Between a lift's gear motor and its lead screw we need a coupling that also takes the thrust and runs in the seals. One per crawler, 200 a year.

Datum is its motor end, forward positive. The motor's 8 mm shaft enters by 10 mm and has a 1 mm deep flat. A brass washer, 24 mm across, lies against this end and takes reverse thrust. A 6002 bearing (15 × 32 × 9) sits at 11 to 20 mm; the screw pulls forward on it with up to 1,500 N. Two 15 mm lip seals run from 20.5 to 34.5 mm, in a housing that ends at 36.4 mm.

The lead screw's 8 mm journal enters the front by 12 mm and has a 4 mm cross hole, 6 mm behind its shoulder. The shoulder meets our front face at 49 mm. Torque is up to 2.5 N m. Ahead of the seals there is water and grit.

Seal lips in gritty water need a hard track that doesn't rust, so the material is 420 stainless. It is turned, its track induction-hardened to about 50 HRC and ground together with the bearing seat. The track is 14.95 mm, so the bearing slips over it to its 15.01 mm seat.

A 20 mm collar, 11 mm long, pulls on the bearing; its rear face runs on the brass washer. An M5 set screw in the collar grips the motor shaft's flat.

Both ends have reamed 8 mm sockets. About 21 mm of solid metal stays between them, so water in the front socket cannot pass through to the motor.

A 4 mm pin at 43 mm, outside the seals, holds the lead screw. Pull and torque load each of its two sections with √(750² + 312²) = 812 N, or 65 MPa.

The part in build123d (millimetres):

```python
"""Lift spindle. z runs forward from the motor's end; the collar pulls on the thrust bearing."""

import math
from build123d import *

LEFT = (1, 0, 0)
UP = (0, 0, 1)
DOWN = (0, 0, -1)
METRIC = {2: (0.4, 1.6, 2.4), 2.5: (0.45, 2.05, 2.9), 3: (0.5, 2.5, 3.4), 4: (0.7, 3.3, 4.5), 5: (0.8, 4.2, 5.5), 8: (1.25, 6.8, 9),
          10: (1, 9, 11), 12: (1.5, 10.5, 13), 16: (1, 15, 17), 24: (1.5, 22.5, 25)}
DRILL_POINT = 140
B6002 = (15, 32, 9)
SEAL_TRACK = 14.95  # within the h11 of DIN 3760, and a bearing slips over it
DOWEL_D = 4
TIGHT = 0.02  # taken off a hole that holds a bought pin or ring
K5 = 0.01  # added to a ground bearing seat
KEEL_END_WALL = 8
JOURNAL_D = 8
JOURNAL_L = 12
LIFT_MOTOR = dict(d=36, gearbox=39.5, can=57, encoder=14, boss=(22, 2.5), shaft=(8, 20, 1), circle=28, thread=3, holes=4, deep=7)
SPINDLE_COLLAR_D, SPINDLE_COLLAR_L, SPINDLE_L, SPINDLE_PIN = 20, 11, 49, 43
BACK_WASHER = (8.4, 24, 2)  # it takes the thrust when the lift is driven down or hangs
SPINDLE_SOCKET = LIFT_MOTOR["shaft"][1] - KEEL_END_WALL - BACK_WASHER[2] + 0.5


def spot(at, way=UP, across=None):
    """A place whose z points the given way."""
    return Location(Plane(at, x_dir=across, z_dir=way))


def outline(*corners):
    """A face within straight edges; a third number at a corner chamfers it, a negative one rounds it."""
    edges, ends = [], []
    for k, corner in enumerate(corners):
        here, cut = Vector(corner[:2]), corner[2] if len(corner) > 2 else 0
        a, b = ((Vector(corners[i % len(corners)][:2]) - here).normalized() for i in (k - 1, k + 1))
        half = math.radians(a.get_angle(b)) / 2
        leg = cut if cut >= 0 else -cut / math.tan(half)
        ends.append((here + a * leg, here + b * leg))
        if cut > 0:
            edges.append(Edge.make_line(*ends[-1]))
        elif cut < 0:
            edges.append(Edge.make_three_point_arc(ends[-1][0], here + (a + b).normalized() * (cut - cut / math.sin(half)), ends[-1][1]))
    edges += [Edge.make_line(p[1], q[0]) for p, q in zip(ends, ends[1:] + ends[:1]) if (p[1] - q[0]).length > 1e-6]
    face = Face(Wire.combine(edges)[0])
    return face if face.normal_at().Z > 0 else -face


def section(*corners):
    """The half section of a turned piece about z, from (diameter, z) corners."""
    return Plane.XZ * outline(*[(d / 2, *rest) for d, *rest in corners])


class Bore(BasePartObject):
    """A round hole of (diameter, depth) corners, cut down from the current locations."""

    def __init__(self, *corners):
        face = section((0, 0), *[(d, -depth) for d, depth in corners], *[(0, -corners[-1][1])] * (corners[-1][0] > 0))
        super().__init__(Solid.revolve(face, 360, Axis.Z), mode=Mode.SUBTRACT)


def point(d, depth):
    return (d, depth), (0, depth + d / 2 / math.tan(math.radians(DRILL_POINT / 2)))


def Reamed(d, depth):
    core = round(d - 0.2, 1)
    Bore((d + 0.6, 0), (d, 0.3), (d, depth), (core, depth), *point(core, depth + 1))


def Tapped(m, depth, through=False, thread=None):
    pitch, core, _ = thread or METRIC[m]
    Bore((m, 0), (m, depth), *(() if through else ((core, depth), *point(core, depth + 3 * pitch))))


seat, track = B6002[0] + K5, SPINDLE_COLLAR_L + B6002[2]
with BuildPart() as spindle:
    revolve(section((0, 0), (SPINDLE_COLLAR_D, 0, 0.5), (SPINDLE_COLLAR_D, SPINDLE_COLLAR_L, 0.3), (seat, SPINDLE_COLLAR_L), (seat, track), (SEAL_TRACK, track + 0.5),
                    (SEAL_TRACK, SPINDLE_L, 1), (0, SPINDLE_L)), Axis.Z)
    with Locations(spot((0, 0, 0), DOWN)):
        Reamed(LIFT_MOTOR["shaft"][0], SPINDLE_SOCKET)
    with Locations((0, 0, SPINDLE_L)):
        Reamed(JOURNAL_D, JOURNAL_L + 0.5)
    with Locations(spot((SPINDLE_COLLAR_D / 2, 0, SPINDLE_COLLAR_L / 2), LEFT)):
        Tapped(5, SPINDLE_COLLAR_D / 2, through=True)
    with Locations(spot((seat / 2, 0, SPINDLE_PIN), LEFT)):
        Bore((DOWEL_D - TIGHT, 0), (DOWEL_D - TIGHT, seat))

result = spindle.part
```
